A robotic mower detects rain when water bridges two bare metal points on its roof. This is one point of the pair.

- Datum: the flat seat in the shell, with the pin's axis square to it.
- The plastic under the seat is 8 mm thick, with a straight 3.0 mm hole.
- The second electrode stands 12 mm away, in the same 22 × 10 mm pocket.
- A thin lead is joined to it below the plastic.
- It must hold without a nut and not turn or lift when wiped by hand.
- Always wet or dry in the open, with a small sensing current; no mechanical load beyond wiping.
- Quantity: 120,000 a year.

Rust would change the reading, so the pin is stainless steel 304, passivated. At 120,000 a year it is headed from wire in one blow, and a knurl is rolled on the shank.

The knurl is pressed into the 3.0 mm hole, where it has to grip without a nut or glue. It measures 3.15 mm over its crests. A moulded hole of this size varies by about ±0.05 mm, and in one of 3.05 mm a knurl of 3.04 mm would be 0.01 mm loose, so that the pin could turn or lift; 3.15 mm leaves 0.10 mm of bite in the widest hole. The tip tapers to 2.4 mm over its last 0.8 mm to find the hole. The shank is 12 mm long and so stands 4 mm out below the plastic, enough for the lead.

The head is 5.2 mm across and 2.6 mm high. It bears on the seat and sets the depth. Its dome sheds drops and lets a cloth slide over it. Between the two heads 6.8 mm of plastic stay free.

The part in OpenSCAD (millimetres):

```openscad
// Rain electrode. A domed pin, knurled into the shell; its head bears on z = 0.

$fn = 96;

RAIN_D = 3;                      // the hole in the shell
KNURL_D = 3.15;                  // over the crests, to grip in a hole of up to 3.05
HEAD_R = 2.6;
HEAD_H = 2.6;
DOME_R = 1.8;                    // rounding of the head's upper edge

// Points (radius, z) of a quarter arc, from the side up to the top.
function quarter_arc(centre, r, steps = $fn / 4) =
    [for (i = [0 : steps]) centre + r * [cos(90 * i / steps), sin(90 * i / steps)]];

module pin() {
    rotate_extrude()
        polygon(concat(
            [
                [0, -12],
                [RAIN_D / 2 - 0.3, -12],
                [KNURL_D / 2, -11.2],
                [KNURL_D / 2, 0],
                [HEAD_R, 0]
            ],
            quarter_arc([HEAD_R - DOME_R, HEAD_H - DOME_R], DOME_R),
            [[0, HEAD_H]]
        ));
}

pin();
```
